Service staff read whether a contactor is open or closed through two 14 mm round windows in its rear cover. An indicator must stand behind one window when open and behind the other when closed. It rides on an arm that swings 8 degrees to each side of plumb about a horizontal shaft. From that shaft's axis and the arm's rear face: two M4 threads lie in the face 58 and 70 mm down the arm, the window centres are 96 mm from the axis at the two end positions, and the inner face of the window pane is 58.9 mm behind. It sees the shock of each operation. 500 a year.

The indicator has to bridge nearly 59 mm from arm to pane, yet weigh little, since it is jerked at every operation. A strip of 1.52 mm DC01 sheet, 16 mm wide, bent twice into a Z, does it in one piece.

The first leg lies on the arm with two 4.5 mm holes. The strip turns rearward 82 mm from the shaft, below the screws, and then down again close to the pane, with about 2.5 mm of air left.

At 96 mm radius, 8 degrees to each side move it by 26.7 mm. A width of 16 mm covers a 14 mm window fully, and leaves the other one empty. The end reaches to 106 mm, 3 mm past the window's edge.

It is laser cut, bent and painted yellow to be seen in a dark cabinet.

The part in OpenSCAD (millimetres):

```openscad
// Flag. The shaft's axis is y, and the face that lies on the arm (here the vane) is at y = 0.

$fn = 96;

THIN = 1.52;
VANE_T = 19.05;
THIN_R = 1.5;
VANE_Y = 34;
FLAG_SCREWS = [58, 70];
FLAG_BEND = 82;
FLAG_ARM = 96;
FLAG_Y = 108;
FLAG_W = 16;

eps = 0.01;

reach = FLAG_Y - VANE_Y - VANE_T;
top = 7 - FLAG_SCREWS[0];
bottom = -FLAG_ARM - 10;

// Points on an arc about c, from angle a to angle b.
function arc(c, r, a, b, steps = $fn / 4) =
    [for (i = [0 : steps]) let (w = a + (b - a) * i / steps) c + r * [cos(w), sin(w)]];

// The section of the bent sheet, with y across and z up.
module folded() {
    outer = THIN_R + THIN;
    low = [outer, -FLAG_BEND + outer];
    high = [reach - THIN_R, -FLAG_BEND - THIN_R];
    polygon(concat(
        [[0, top]],
        arc(low, outer, 180, 270),
        arc(high, THIN_R, 90, 0),
        [[reach, bottom], [reach + THIN, bottom]],
        arc(high, outer, 0, 90),
        arc(low, THIN_R, 270, 180),
        [[THIN, top]]
    ));
}

module flag() {
    difference() {
        rotate([90, 0, 90])
            linear_extrude(FLAG_W, center = true)
                folded();
        for (r = FLAG_SCREWS)
            translate([0, -eps, -r])
                rotate([-90, 0, 0])
                    cylinder(r = 2.25, h = THIN + 2 * eps);
    }
}

flag();
```
